Link between shoulder and elbow of a six-axis robot arm; a 36 mm cable hose runs through it. Datum: shoulder axis (y) in the robot's middle plane; z points to the elbow, 305 away; mm.
- Shoulder reducer: output face y −55, Ø118; M12 on Ø94 at 0, ±35, ±145, 180° from z; Ø10 dowel at z −28. Case: Ø159 to y −30, its M6 screw heads on Ø147 to y −36, Ø134 to y −48.
- Elbow reducer: output face y −78, Ø94; M10 on Ø74 at 0, ±35, ±145, 180° from x; Ø6 dowel at x 23.5. Case: Ø133 to y −55, its M5 screw heads on Ø123 to y −60, Ø113 to y −71.
- Hose saddle: (−5, −63, 153), two M5, 50 apart, turned 18°.
- Buffers strike at −37° and 4° from z toward x, radius 120, y 0, about the shoulder (Ø30 × 20, M8); at 155° and 182°, radii 101 and 87, y −25, about the elbow (Ø25 × 15, M6).
- Zero: a 6 mm gauge pin along y joins the link to each neighbour, at x −22, z 117 and at 60° from z, radius 87, about the elbow.
Peak torques 1,029 and 612 N m. Spent grease must get out. Splash. 400 yearly.

The hose has to pass inside and the link should be light, which makes it a hollow box beam between two round hubs, sand-cast in A356 round one tunnel core.

At the waist it is 104 × 77 mm with walls of 8 to 11 mm. This is the weakest section: its box has a modulus of about 72 cm³ about y, so the full shoulder peak of 1,029 N m gives about 14 MPa. Beside the upper window, where the outer face is open, it gives about 13 MPa. So stiffness and casting set the walls.

The hose enters by one window above the shoulder and leaves by another below the elbow. A rib in the tunnel brings the saddle to its height, and its screws come through from the inner side.

Both hubs are cups that swallow the reducers, bored in one set-up so that the two axes lie parallel. The carrier screws go in from the outer face, and a plugged port among each set lets spent grease out.

Two cast lugs carry the four buffers, on seats with the lugs' 2° of draft. The elbow's stop faces have the same draft and are struck squarely. The shoulder's have none and are struck 2° off square, which is 1 mm across the 30 mm pad, and the polyurethane takes that up.

CAD program (FreeCAD, mm):

```python
"""Lower arm. L is the shoulder's axis and U the elbow's; the column carries the shoulder, and the casing turns about the elbow."""

import math

import FreeCAD as App
import Part
from FreeCAD import Vector

X, Y, Z = Vector(1, 0, 0), Vector(0, 1, 0), Vector(0, 0, 1)
PITCH = {3: 0.5, 4: 0.7, 5: 0.8, 6: 1, 8: 1.25, 9.728: 0.907, 10: 1.5, 12: 1.75, 14: 1, 25: 1.5, 30: 1.5}
CLEAR = {3: 3.4, 4: 4.5, 5: 5.5, 6: 6.6, 8: 9, 10: 11, 12: 13.5}
PIPE = 9.728  # ISO 7 Rp 1/8


class Holes:
    def __init__(self, at, out, d, depth, kind="drill", through=False, sink=None, above=0):
        self.at, self.out, self.d, self.depth = at, out, d, depth
        self.kind, self.through = kind, through  # kind: drill, tap, ream
        self.sink, self.above = sink, above  # sink: (d, depth)


class Bore:
    def __init__(self, at, out, steps, fits=(), above=6):
        self.at, self.out, self.fits, self.above = at, out, fits, above
        self.steps = steps  # steps: (d, depth); depth 0 is a spot face


class Groove:
    def __init__(self, at, out, d, width):
        self.at, self.out, self.d, self.width = at, out, d, width  # in a bore; "at" lies on its deeper flank


def polar(r, degrees, z=0):
    return Vector(r * math.cos(math.radians(degrees)), r * math.sin(math.radians(degrees)), z)


def frame(origin, z_dir, x_dir=None):
    if x_dir is None:
        x_dir = X.cross(z_dir).normalize()
    return App.Placement(Vector(origin), App.Rotation(x_dir, z_dir.cross(x_dir), z_dir, "ZXY"))


def level(z):
    return App.Placement(Vector(0, 0, z), App.Rotation())


def turned(axis, degrees):
    return App.Placement(Vector(0, 0, 0), App.Rotation(axis, degrees))


def point(place, *xyz):
    return place.multVec(Vector(*xyz))


def way(place, direction):
    return place.Rotation.multVec(direction)


def circle(pcd, angles, z, place):
    """Points of a bolt circle."""
    return [place.multVec(polar(pcd / 2, a, z)) for a in angles]


ARM_LENGTH = 305
RANGE_L = (-90, 155)
RANGE_U = (-85, 120)  # with L it takes the forearm from 210 up to 240 down
OVERRUN = 1  # degrees beyond its range at which L or U meets a buffer
ZERO_PIN = 6  # with an axis at zero, a gauge pin passes through two reamed holes across its joint


class Cycloid:
    def __init__(self, carrier, face, out_pcd, out_screw, dowel, dowel_r):
        self.carrier, self.face = carrier, face
        self.out_pcd, self.out_screw = out_pcd, out_screw
        self.dowel, self.dowel_r = dowel, dowel_r


L_RV = Cycloid(118, 45, 94, 12, 10, 28)
U_RV = Cycloid(94, 42, 74, 10, 6, 23.5)
SPIGOT_CORD, SPIGOT_GROOVE = 1.5, (2.3, 2)  # O-ring round a spigot, and its groove in the bore: over the diameter, and wide
BOLT_RING, BOLT_RING_DEPTH = {12: 14, 10: 12}, 1.2  # an O-ring round each of these bolts, sunk in the seat of the carrier, keeps the grease in
DOWEL = {3: 8, 6: 16, 10: 24}  # ISO 8734: length by diameter
CARRIER_ANGLES = (55, 90, 125, 235, 270, 305)
L_SEAT = -10
U_SEAT = -36
L_OUT = frame((0, L_SEAT, 0), -Y, X)  # in the lower arm
U_OUT = frame((0, U_SEAT, ARM_LENGTH), -Y, Z)  # in the lower arm


class Buffer:
    """Polyurethane on a steel plate with a stud."""

    def __init__(self, high, stud, reach):
        self.high, self.stud, self.reach = high, stud, reach


BUFFER = {"L": Buffer(20, 8, 10), "U": Buffer(15, 6, 10)}
LUG_DRAFT, DRAFT = 2, math.tan(math.radians(1.5))


def dowel_holes(at, out, d):
    return Holes(at, out, d, DOWEL[d] / 2 + 0.5, "ream")


def carrier_seat(axis, rv):
    """The dowel hole and the bolts' O-ring seats in the face that a cycloidal reducer's carrier bears on."""
    out = way(axis, -Z)
    return (dowel_holes(circle(2 * rv.dowel_r, [270], rv.face, axis), out, rv.dowel),
            Holes(circle(rv.out_pcd, CARRIER_ANGLES, rv.face, axis), out, CLEAR[rv.out_screw], 2, through=True, sink=(BOLT_RING[rv.out_screw] + 2 * SPIGOT_CORD, BOLT_RING_DEPTH)))


def spigot_groove(floor, out, d):
    return Groove(floor + out * 1.5, out, d + SPIGOT_GROOVE[0], SPIGOT_GROOVE[1])


L_STOP_R, L_FACES = 120, (-128, 160)  # the column's two radial stop faces, in degrees from upright
L_ZERO = (-22, 117)  # from the shoulder, forward and up
SADDLE_SCREWS = 50
SADDLE_WIDTH = 20
ARM_PARTING, ARM_INNER, ARM_FACE, ARM_RIDGE, ARM_BELLY = 54, 40, 117, 6, 5  # the last two: radii of the outer and inner edges
SHOULDER_HUB, ELBOW_HUB = (96, 6, 74, 79), (79, 38.5, 78, 78)  # radius at the parting, inner side, radius of the face, and the face
ARM_ROWS = [(0, 66, 64, 73), (30, 70, 60, 87), (60, 70, 53, 104), (92, 58, 48, ARM_FACE), (125, 52, 48, ARM_FACE), (165, 55, 52, ARM_FACE),
            (212, 60, 58, ARM_FACE), (242, 60, 58, 102), (ARM_LENGTH, 60, 58, 100)]
TUNNEL = [(56, 43, 72, 92), (76, 42, 62, 102), (96, 41, 54, 109), (125, 41, 48, 109), (165, 44, 48, 109), (208, 49, 48, 107), (250, 49, 50, 94)]  # z, half width, floor and roof
LOWER_WINDOW = [(-45, 23, 14), (45, 23, 14), (25, 91, 24), (-25, 91, 24)]
UPPER_WINDOW = [(50, 236, 40), (20, 168, 15)]  # its side, from the recess downward
RECESS_R, RECESS_Y, LEDGE_Y, LEDGE_Z = 50, -92, -84, 263
SADDLE_RIB = 23  # from the inner side to the saddle's seat in the tunnel
ARM_SADDLE = frame((-5, -ARM_INNER - SADDLE_RIB, 153), -Y, X) * turned(Z, 18)
U_FACES, U_STOP_R, U_STOP_Y = (69, -57), (101, 87), -25  # the casing's radial stop faces, on its front rib and on its lug, and where their buffers strike
U_ZERO_ANGLE, U_ZERO_R = 60, 87


def radial(centre_z, degrees):
    """About a joint that lies along y: z points outward at so many degrees forward of upright, x the way they count."""
    return level(centre_z) * turned(Y, degrees)


def buffer_seat(face, r, y, sense, size):
    """On a drafted lug: square to a stop face with the same draft, and off square by that draft to one without."""
    return face * frame((-sense * size.high, y, r), polar(1, 90 - sense * (90 - LUG_DRAFT)), Z)


L_STOPS = [buffer_seat(radial(0, face - end - sense * OVERRUN), L_STOP_R, 0, sense, BUFFER["L"]) for face, end, sense in zip(L_FACES, RANGE_L, (-1, 1))]
U_STOPS = [buffer_seat(radial(ARM_LENGTH, face - end - sense * OVERRUN), r, U_STOP_Y, sense, BUFFER["U"]) for face, end, r, sense in zip(U_FACES, RANGE_U, U_STOP_R, (-1, 1))]
ARM_OPS = {
    "shoulder cup": Bore((0, L_SEAT - 2.5, 0), Y, [(204, 0), (164, 26), (138, 37.5), (L_RV.carrier, 42.5)], (L_RV.carrier,), 8),
    "elbow cup": Bore((0, U_SEAT - 2.5, ARM_LENGTH), Y, [(137, 24), (117, 34.5), (U_RV.carrier, 39.5)], (U_RV.carrier,), 2),
    "shoulder O-ring groove": spigot_groove(point(L_OUT, 0, 0, L_RV.face), Y, L_RV.carrier),
    "elbow O-ring groove": spigot_groove(point(U_OUT, 0, 0, U_RV.face), Y, U_RV.carrier),
    "shoulder bolts": Holes(circle(L_RV.out_pcd, CARRIER_ANGLES, 70, L_OUT), -Y, 13.5, 25, through=True, sink=(25, 13), above=22),
    "elbow bolts": Holes(circle(U_RV.out_pcd, CARRIER_ANGLES, U_SEAT - RECESS_Y, U_OUT), -Y, 11, 14, through=True, sink=(21, 2)),
    "grease outlets": Holes([(46, -78, 0), (0, RECESS_Y, ARM_LENGTH)], -Y, PIPE, 24, "tap", True, above=3),
    "saddle screws": Holes([point(ARM_SADDLE, x * SADDLE_SCREWS / 2, 0, -SADDLE_RIB) for x in (-1, 1)], Y, 5.5, SADDLE_RIB, through=True, sink=(10, 7)),
    **dict(zip(("shoulder dowel hole", "shoulder ring seats"), carrier_seat(L_OUT, L_RV))),
    **dict(zip(("elbow dowel hole", "elbow ring seats"), carrier_seat(U_OUT, U_RV))),
    **{f"{a} buffer thread {k + 1}": Holes([seat.Base], way(seat, Z), BUFFER[a].stud, BUFFER[a].reach + 2, "tap") for a, stops in (("L", L_STOPS), ("U", U_STOPS)) for k, seat in enumerate(stops)},
    "L zero hole": Holes([(L_ZERO[0], 16, L_ZERO[1])], Y, ZERO_PIN, 7, "ream"),
    "U zero hole": Holes([point(radial(ARM_LENGTH, U_ZERO_ANGLE), 0, 13 - ARM_PARTING, U_ZERO_R)], Y, ZERO_PIN, 26, "ream", True),
}
ARM_OPS["U buffer thread 2"].depth = 16
ARM_OPS["U buffer thread 2"].through = True


def rounded_run(place, corners, grow=0, close=True):
    """Lines and arcs along a polygon, moved outward by grow; a corner with a third number is rounded by that radius.
    An open run begins and ends at sharp corners."""
    spots = [Vector(c[0], c[1], 0) for c in corners]
    pairs = list(zip(spots, spots[1:] + spots[:1]))
    ways = [(b - a).normalize() for a, b in pairs]
    side = math.copysign(1, sum(a.cross(b).z for a, b in pairs))
    bends = []
    for i, (at, corner) in enumerate(zip(spots, corners)):
        into = ways[i - 1] if close or i > 0 else ways[0]
        on = ways[i] if close or i < len(spots) - 1 else into
        at = at + (into + on).cross(Z) * (side * grow / (1 + into.dot(on)))
        bend = [at]
        if len(corner) > 2:
            half = into.getAngle(on) / 2
            r = corner[2] + grow * math.copysign(1, side * into.cross(on).z)
            reach = r * math.tan(half)
            bend = [at - into * reach, at + (on - into).normalize() * (r / math.cos(half) - r), at + on * reach]
        bends.append([place.multVec(p) for p in bend])
    edges = []
    for bend, after in zip(bends, bends[1:] + (bends[:1] if close else [])):
        if len(bend) > 1:
            edges.append(Part.Arc(*bend).toShape())
        edges.append(Part.LineSegment(bend[-1], after[0]).toShape())
    return edges


def outline(place, corners):
    """A polygon; a corner with a third number is rounded by that radius."""
    return Part.Face(Part.Wire(rounded_run(place, corners)))


def oblong(width, height, r, x=0, y=0):
    """Corners of a rounded rectangle about (x, y)."""
    return [(x + i * width / 2, y + j * height / 2, r) for i, j in ((-1, -1), (1, -1), (1, 1), (-1, 1))]


def tapered(place, corners, low, high, draft):
    """A drafted block from low to high along z; its outline passes through the corners at z = 0, and it narrows toward +z."""
    slope = math.tan(math.radians(draft))
    return Part.makeLoft([Part.Wire(rounded_run(place * level(h), corners, -h * slope)) for h in (low, high)], True, True)


def lug(corners, y, inward, outward):
    """A drafted block: its outline passes through these points at y, and it narrows toward +y."""
    return tapered(frame((0, y, 0), Y, Z), [(p.z, p.x, 2) for p in corners], -inward, outward, LUG_DRAFT)


def drill_size(holes):
    return round(holes.d - (PITCH[holes.d] if holes.kind == "tap" else 0.2 * (holes.kind == "ream")), 1)


def drilled_depth(holes):
    """How deep the drill's full diameter goes."""
    return holes.depth + (2 * PITCH[holes.d] if holes.kind == "tap" else 1.5 * (holes.kind == "ream"))


def cutter(op):
    """What one hole, bore or groove takes away, with its mouth on z = 0."""
    if isinstance(op, Bore):
        line, top = [(0, op.above)], op.above
        for d, depth in op.steps:
            lead = [(d / 2 + 0.5, top), (d / 2, top - 0.5)] if d in op.fits else [(d / 2, top)]
            line, top = line + lead + [(d / 2, -depth)], -depth
        line.append((0, top))
    elif isinstance(op, Groove):
        line = [(0, op.width), (op.d / 2, op.width), (op.d / 2, 0), (0, 0)]
    else:
        top = op.above + 0.5
        line = [(0, top)] + ([(op.sink[0] / 2, top), (op.sink[0] / 2, -op.sink[1]), (op.d / 2, -op.sink[1])] if op.sink else [(op.d / 2, top)])
        if op.through:
            line += [(op.d / 2, -op.depth - 0.6), (0, -op.depth - 0.6)]
        else:
            r, deep = drill_size(op) / 2, drilled_depth(op)
            line += [(op.d / 2, -op.depth), (r, -op.depth)] * (op.kind != "drill") + [(r, -deep), (0, -deep - 0.364 * r)]
    profile = Part.makePolygon([Vector(x, 0, z) for x, z in line + line[:1]])
    return Part.Face(profile).revolve(Vector(0, 0, 0), Z, 360)


def machine(shape, *ops):
    """Cuts bores, grooves and holes from the shape."""
    for op in ops:
        tool = cutter(op)
        places = [frame(p, op.out) * turned(Z, 17) for p in (op.at if isinstance(op, Holes) else [op.at])]
        shape = shape.cut([tool.transformed(place.toMatrix()) for place in places])
    return shape


def even(rows, count, level=False):
    """Rows at even steps, on curves that pass through the given ones and never overshoot them; level: they run out parallel at the last."""
    rates = [[(v - u) / (b[0] - a[0]) for u, v in zip(a, b)] for a, b in zip(rows, rows[1:])]
    ends = rates[0], [1] + [0] * len(rows[0]) if level else rates[-1]
    slopes = [ends[0], *([2 * p * q / (p + q) if p * q > 0 else 0 for p, q in zip(a, b)] for a, b in zip(rates, rates[1:])), ends[1]]
    out = []
    for i in range(count):
        x = rows[0][0] + (rows[-1][0] - rows[0][0]) * i / (count - 1)
        k = sum(r[0] < x for r in rows[1:-1])
        h = rows[k + 1][0] - rows[k][0]
        t = (x - rows[k][0]) / h
        out.append([(1 + 2 * t) * (1 - t) ** 2 * a + t * (1 - t) ** 2 * h * p + t * t * (3 - 2 * t) * b + t * t * (t - 1) * h * q
                    for a, b, p, q in zip(rows[k], rows[k + 1], slopes[k], slopes[k + 1])])
    return out


def box_section(z, side):
    """A section that is symmetric about x = 0, from the corners of one side; the first of them is sharp."""
    other = [(-c[0], *c[1:]) for c in side]
    return Part.Wire(rounded_run(level(z), [*side[:-1], *other[-2::-1], other[-1], side[-1]]))


def beam(rows):
    """A box beam with rounded edges, whose last section swings half a turn about its joint's axis."""
    sides = [(z, [(half, -ARM_PARTING), (face, -outer, ARM_RIDGE), (half - 0.4, -ARM_INNER, ARM_BELLY)]) for z, half, face, outer in even(rows, 21, level=True)]
    z, (parting, ridge, belly) = sides[-1]
    loft = Part.makeLoft([box_section(*side) for side in sides], True, False, False, 8)
    flanks = [f for f in loft.Faces if f.CenterOfMass.z < z - 1]
    run = rounded_run(level(z), [(0, belly[1]), belly, parting, ridge, (0, ridge[1])], close=False)
    head = [edge.revolve(Vector(0, 0, z), -Y, 180) for edge in run[1:-1]]
    flat = [e for f in head for e in f.Edges if e.BoundBox.YLength < 0.01]
    rims = [min(flat, key=lambda e: abs(e.CenterOfMass.y - corner[1])) for corner in (belly, ridge)]
    ends = [Part.Face(Part.Wire([rim, Part.makeLine(rim.Vertexes[-1].Point, rim.Vertexes[0].Point)])) for rim in rims]
    skin = Part.makeCompound(flanks + head + ends)
    skin.sewShape()
    return Part.Solid(skin.Shells[0])


def lower_arm_skin():
    skin = beam(ARM_ROWS)
    for z, (r, inner, face_r, face) in ((0, SHOULDER_HUB), (ARM_LENGTH, ELBOW_HUB)):
        hub = [(0, -inner), (r - DRAFT * (ARM_PARTING - inner), -inner, 3), (r, -ARM_PARTING), (r - DRAFT * 6, -ARM_PARTING - 6, 8), (face_r, -face, 6), (0, -face)]
        profile = outline(frame((0, 0, z), -X, Z), [((-1 if z else 1) * c[0], *c[1:]) for c in hub])
        skin = skin.fuse(profile.revolve(Vector(0, 0, z), Y, 360))
    hollow = outline(turned(Y, 20), [(0, 0), (80, 0), (78, -35, 3), (66, -35, 2), (65, -47, 3), (0, -47)])
    skin = skin.cut(hollow.revolve(Vector(0, 0, 0), Y, 360))
    (rear, front), (low, high) = L_STOPS, U_STOPS  # the lugs that carry the buffers
    skin = skin.fuse(lug([point(rear, -16, 0, 0), point(rear, 16, 0, 0), point(front, 16, 0, 0), point(front, -16, 0, 0)], 0, ARM_PARTING, 16))
    skin = skin.fuse(lug([point(high, -12, 0, 0), point(high, 20, 0, 0), point(high, 20, 0, 18), point(high, 42, 0, 18), point(low, 15, 0, 0), point(low, -14, 0, 0), point(high, -12, 0, -8)],
                         U_STOP_Y, 24, 13.5))
    ear = radial(ARM_LENGTH, U_ZERO_ANGLE) * frame((0, -ARM_PARTING, 0), Y, Z)  # ear for the zero pin
    corners = [(72, -16), (U_ZERO_R + 8, -9, 5), (U_ZERO_R + 8, 9, 5), (72, 16)]
    for side in (1, -1):
        skin = skin.fuse(tapered(ear, corners, 0, side * 13, side * LUG_DRAFT))
    return skin


def arm_windows():
    """The tunnel's mouth over the shoulder and the recess that runs out of it round the elbow bolts, from their floors outward."""
    mouth = tapered(frame((0, -SHOULDER_HUB[3] - 0.5, 0), -Y, X), LOWER_WINDOW, 0, 56, -2)
    side = [(RECESS_R, ARM_LENGTH), *UPPER_WINDOW]
    corners = [(-c[0], *c[1:]) for c in side] + side[::-1]
    wires = []
    for depth in (0, 56):
        y, grow = LEDGE_Y - depth, depth * math.tan(math.radians(2))
        r = RECESS_R + grow
        top = Part.Arc(Vector(r, y, ARM_LENGTH), Vector(0, y, ARM_LENGTH + r), Vector(-r, y, ARM_LENGTH)).toShape()
        wires.append(Part.Wire(rounded_run(frame((0, y, 0), -Y, X), corners, grow, close=False) + [top]))
    return mouth, Part.makeLoft(wires, True, True)


def lower_arm_room():
    room = Part.makeLoft([Part.Wire(rounded_run(level(z), oblong(2 * half, roof - floor, 6, 0, -(roof + floor) / 2))) for z, half, floor, roof in even(TUNNEL, 13)],
                         True, False, False, 8)
    elbow = outline(level(ARM_LENGTH), [(0, -30), (77, -30), (76, -68, 8), (62, LEDGE_Y - 4), (0, LEDGE_Y - 4)])
    room = room.cut(elbow.revolve(Vector(0, 0, ARM_LENGTH), Y, 360))
    room = room.cut(tapered(ARM_SADDLE * level(-40), oblong(130, SADDLE_WIDTH + 4, 3), 0, 40, 2))  # rib under the saddle
    for window in arm_windows():
        room = room.fuse(window)
    seat = outline(frame((0, RECESS_Y, 0), -Y, X), oblong(130, 120, 3, 0, LEDGE_Z + 60))
    return room.cut(seat.extrude(Vector(0, 20, 0)))  # the elbow bolts' seat stands over the ledge


arm = lower_arm_skin().cut(lower_arm_room())
arm = machine(arm, *ARM_OPS.values())

result = arm.removeSplitter()
Part.show(result)
```
